This post stands in the welded steel frame of an indoor robot and holds the pivot of a rocking wheel beam. Take the top of the 3 mm floor plate as datum. The post stands on it and carries a 25 mm square frame rail whose underside is at 96 mm. A steel boss, 24.8 mm in diameter and 33 mm long, lies crosswise in the post with its axis at 27 mm, centred under the rail and sticking out equally on both sides. The boss gets reamed in line with its partner once the frame is finished.

Worst case, someone steps on the robot's corner: 1,260 N vertically, acting 85 mm out from the post's middle. The frame is coated as one. We need 80 a year.

The load makes a couple of 1,260 N × 85 mm = 107 N m, which the boss has to pass into the post. I hold the boss in both walls and weld it there, so the post is a tube with a 25 mm hole straight through.

A 25 mm square tube like the rail would lose its whole wall to that hole. I take 40 by 25 by 2 mm tube with the 40 mm side facing the boss. That leaves 7.5 mm beside the hole on each edge, enough for a weld all round. If the full couple ran through this weakened section, it would see about 130 MPa, well under the 235 MPa yield of S235.

The rest is a square saw cut at 96 mm. Floor plate and rail close both ends, so a 4 mm hole in one of the other walls lets the air out during welding.

The model, in build123d:

```python
"""Pivot post. The boss is welded through both its walls."""

from build123d import *

FLOOR_Z = 28
CHASSIS_TOP = 155
PLATE_T = 3
FLOOR_TOP = FLOOR_Z + PLATE_T
CHASSIS_Z = CHASSIS_TOP - PLATE_T
TUBE, TUBE_WALL, TUBE_R, TUBE_VENT = 25, 2, 3, 4
RAIL_Z = CHASSIS_Z - TUBE
UPRIGHT_L = RAIL_Z - FLOOR_TOP
PIVOT_Z = 58
PIVOT_POST_W = 40
BOSS_D = 25
TOWER_D = 360
DOWN = (Align.CENTER, Align.CENTER, Align.MAX)


def facing(at, way):
    """A place whose z points along way."""
    return Plane(origin=tuple(at), z_dir=tuple(way)).location


def through(spots, diameter, plane=Plane.XY):
    """Holes square to plane, through the whole piece."""
    with BuildSketch(plane) as holes:
        with Locations(*spots):
            Circle(diameter / 2)
    extrude(holes.sketch, amount=2 * TOWER_D, both=True, mode=Mode.SUBTRACT)


def blind(places, diameter, depth):
    with Locations(*places):
        Cylinder(diameter / 2, depth, align=DOWN, mode=Mode.SUBTRACT)


def frame_tube(length, width=TUBE):
    with BuildPart() as tube:
        with BuildSketch():
            RectangleRounded(TUBE, width, TUBE_R)
            RectangleRounded(TUBE - 2 * TUBE_WALL, width - 2 * TUBE_WALL, TUBE_R - TUBE_WALL, mode=Mode.SUBTRACT)
        extrude(amount=length)
    return tube.part


PIVOT_POST_VENT = facing((0, PIVOT_POST_W / 2, UPRIGHT_L * 0.7), (0, 1, 0))

with BuildPart() as post:
    add(frame_tube(UPRIGHT_L, PIVOT_POST_W))
    through([(0, PIVOT_Z - FLOOR_TOP)], BOSS_D, Plane.YZ)
    blind([PIVOT_POST_VENT], TUBE_VENT, 2 * TUBE_WALL)

result = post.part
```
